This is the floor of a single-use culture well. Cells grow on it for up to three weeks at 37 °C in medium, then the well is taken off and the same piece is stained and put under the microscope.

It must fit stage clips and boxes made for ISO 8037-1 slides, 76 x 26 mm, and the clamp is set for a thickness of 1.0 ± 0.1 mm. It drops into a bed 26.6 mm wide and is later pulled out lengthwise by hand. A soft silicone seal presses on it along a 47.2 x 20.6 mm line with 26 N, and a ledge supports it from just inside that line outward. A 24 x 50 mm coverslip has to lie flat on it afterwards. Staining may use acetone or xylene. It is irradiated before use. Quantity: 300,000 a year.

Clips, boxes and clamp settle the outline and thickness, so what remains is the material and the edges. Acetone and xylene rule out the cheap clear plastics, and the coverslip needs a flat face, so it is glass. I take borosilicate, which gives off less alkali than soda-lime during three weeks in medium, and accept its higher price.

It is cut from 1 mm float sheet, which is flat enough as it comes, with no holes or steps. The corners are rounded to 1.5 mm and all edges of both faces are eased by 0.15 mm. People pull it out with their fingers, and a raw cut edge would cut gloves and start cracks under the clamp. The easing is small enough to leave 25.7 mm of flat width for the 24 mm coverslip.

CAD program (FreeCAD, mm):

```python
"""Slide."""

import FreeCAD as App
import Part
from FreeCAD import Vector

SLIDE_L, SLIDE_W, SLIDE_T, SLIDE_R = 76, 26, 1, 1.5
ARRIS = 0.15  # ground edges

slide = Part.makeBox(SLIDE_L, SLIDE_W, SLIDE_T, Vector(-SLIDE_L / 2, -SLIDE_W / 2, 0))
upright = [e for e in slide.Edges if e.BoundBox.ZLength > SLIDE_T / 2]
slide = slide.makeFillet(SLIDE_R, upright)

# top and bottom outlines
outlines = [e for e in slide.Edges if e.BoundBox.ZLength < SLIDE_T / 2]
slide = slide.makeChamfer(ARRIS, outlines)

result = slide
Part.show(result)
```
